This part stops a cabinet door at 120 degrees and brakes it on the way. It joins two upright 6 mm pins, one on the door and one on the frame. Seen from above with the door shut, and measured from the hinge axis, the door's pin lies 100 mm toward the lock and 15 mm into the cabinet; the frame's pin lies 180 mm toward the lock and 40 mm in. On the frame's pin, two friction washers 12 mm across grip the part under a 130 N spring. The door's pin has a shoulder 5 mm long. Somebody may push the open door with 100 N at its edge, 587 mm from the hinge. One is needed for each cabinet, 150 a year, for dry indoor use.

As the door swings, the distance between the pins grows from 83.8 to 255.1 mm. A flat bar with a round hole for the door's pin and a long slot for the frame's pin follows that, and the end of the slot is the stop.

The hole is 6.2 mm and the slot 6.4 mm wide. The slot's last centre lies at 254.9 mm, so the pin meets its end at 120 degrees. At the other end it runs 5 mm past the shut position, so the stay never holds the door off its seal.

At full swing the stay pulls 61 mm from the hinge axis, so 100 N at the door's edge becomes about 970 N. Beside the slot, 5.8 mm of metal remains on each side: 35 mm² in 3 mm sheet, or 28 MPa. Mild steel S235 is ample. The width of 18 mm also gives the friction washers a full face. The bar is laser cut, tumbled to take off the burr that would score the washers, and zinc plated.

CAD program (FreeCAD, mm):

```python
"""Door stay, about the hole for the door's pin, with its slot toward +x. The places of hinge and pins count from the cabinet's middle."""

import FreeCAD as App
import Part
from FreeCAD import Vector

SHEET = 2  # frame, door, panels, plinth, rails, shelves
STRAP = 3  # cleats, keepers, stay
PLAY = 0.2  # a side, on printed and cut fits
WIDTH = 600
DEPTH = 500
PANEL_GAP = 3
PANEL_W = WIDTH - 2 * PANEL_GAP
DOOR_Y = -275
KNUCKLE_D = 10
HINGE_X, HINGE_Y = PANEL_W / 2 - SHEET - KNUCKLE_D / 2, DOOR_Y + SHEET + KNUCKLE_D / 2
DOOR_SWING = 120
STAY_DOOR_X = 190
STAY_FRAME_X = 110
STAY_REACH = 20
STAY_W = 18
STAY_PIN = 6
STAY_PIVOT = Vector(STAY_DOOR_X, DOOR_Y + SHEET + STAY_REACH, 0)
STAY_GUIDE = Vector(STAY_FRAME_X, SHEET - DEPTH / 2 + STAY_REACH, 0)


def stay_length(swing):
    """Between the stay's two screws, with the door so far open."""
    hinge = Vector(HINGE_X, HINGE_Y, 0)
    turn = App.Rotation(Vector(0, 0, 1), swing)
    return (hinge + turn.multVec(STAY_PIVOT - hinge) - STAY_GUIDE).Length


def slot(x1, x2, width):
    """A round-ended bar, STRAP thick, with its end centres at x1 and x2."""
    r = width / 2
    a, b = Vector(x1, -r, 0), Vector(x2, -r, 0)
    c, d = Vector(x2, r, 0), Vector(x1, r, 0)
    outline = Part.Wire([
        Part.LineSegment(a, b).toShape(),
        Part.Arc(b, Vector(x2 + r, 0, 0), c).toShape(),
        Part.LineSegment(c, d).toShape(),
        Part.Arc(d, Vector(x1 - r, 0, 0), a).toShape(),
    ])
    return Part.Face(outline).extrude(Vector(0, 0, STRAP))


near, far = stay_length(0) - 5, stay_length(DOOR_SWING) - PLAY
part = slot(0, far, STAY_W)
part = part.cut(slot(near, far, STAY_PIN + 2 * PLAY))
part = part.cut(Part.makeCylinder((STAY_PIN + PLAY) / 2, STRAP + 2, Vector(0, 0, -1)))

result = part
Part.show(result)
```
